We need the base of a sheet gripper: the piece that bolts to the robot and carries the gripper's column.

Datum: the tool axis, on the outer face of the rotary air union that sits between robot and gripper.

- The union is 156 mm across. From its face stand an 80 mm spigot, 6 mm high, and a 10 mm pin, 8 mm high, 62.5 mm from the axis.
- Six M10 screws on a 125 mm circle, the first 30 degrees from the pin, pass from the gripper's side through the union into the robot's flange.
- The column is a steel box section, 80 x 40 mm with 6 mm walls, centred on the axis, its long side toward the pin. It is welded on, and its far end is welded shut.
- Gripper and blank together bend the joint with about 0.5 kN m at standstill.

One per robot, 300 a year.

A plain disc does the job: 160 mm across, so it covers the union, and 15 mm thick. It is S235, because the steel column is welded to it.

The union's spigot centres it, in an 80 mm recess bored 6.5 mm deep. The half millimetre to spare makes sure that the disc rests on the union's face and not on the spigot. The 10 mm pin hole fixes the angle, so a gripper that has been taken off goes back the same way round. Six 11 mm holes take the screws; their heads lie outside the column and can be reached with it in place.

A 16 mm hole in the middle opens into the column. Without it the box would be sealed by the last weld, and hot air would blow through the bead.

The disc is laser-cut from 18 mm plate and welded to the column. Only then is the union's side milled flat, down to 15 mm, the recess milled and the pin hole reamed: the weld bows the disc, and would pull a finished recess out of round. The recess leaves 8.5 mm under the column. That is the thinnest place, and the first gripper should be load-tested there.

The part in CadQuery (millimetres):

```python
"""Gripper foot. Z = 0 is the face of the robot's flange; the union's outer face, the brief's datum, lies at Z = 50. Z points to the gripper, X to the pin."""

import cadquery as cq

CLEARANCE = {3: 3.4, 4: 4.5, 5: 5.5, 6: 6.6, 8: 9, 10: 11, 12: 13.5, 16: 17.5, 20: 22}
LEAD = 0.5  # lead-in chamfers

VENT_D = 16
FLANGE_RECESS = (80, 6.5)  # diameter, depth
FLANGE_DOWEL = (62.5, 10)  # X, diameter
UNION_H = 50
GRIPPER_FOOT = (160, 15)  # diameter, thickness
GRIPPER_BOLTS = (125, 6, 30, 10)  # pitch circle, count, start angle, size

bolt_circle, bolt_count, bolt_start, bolt_size = GRIPPER_BOLTS

foot = (
    cq.Workplane("XY", origin=(0, 0, UNION_H))
    .circle(GRIPPER_FOOT[0] / 2)
    .extrude(GRIPPER_FOOT[1])
    # Recess and dowel hole, with their lead-ins
    .moveTo(0, 0)
    .circle(FLANGE_RECESS[0] / 2)
    .cutBlind(FLANGE_RECESS[1])
    .moveTo(FLANGE_DOWEL[0], 0)
    .circle(FLANGE_DOWEL[1] / 2)
    .cutBlind(GRIPPER_FOOT[1])
    .faces("<Z")
    .edges()
    .filter(lambda e: e.radius() < bolt_circle / 2)
    .chamfer(LEAD)
    # Clearance holes
    .polarArray(bolt_circle / 2, bolt_start, 360, bolt_count)
    .circle(CLEARANCE[bolt_size] / 2)
    .cutBlind(GRIPPER_FOOT[1])
    # Vent
    .moveTo(0, 0)
    .circle(VENT_D / 2)
    .cutBlind(GRIPPER_FOOT[1])
)

result = foot
```
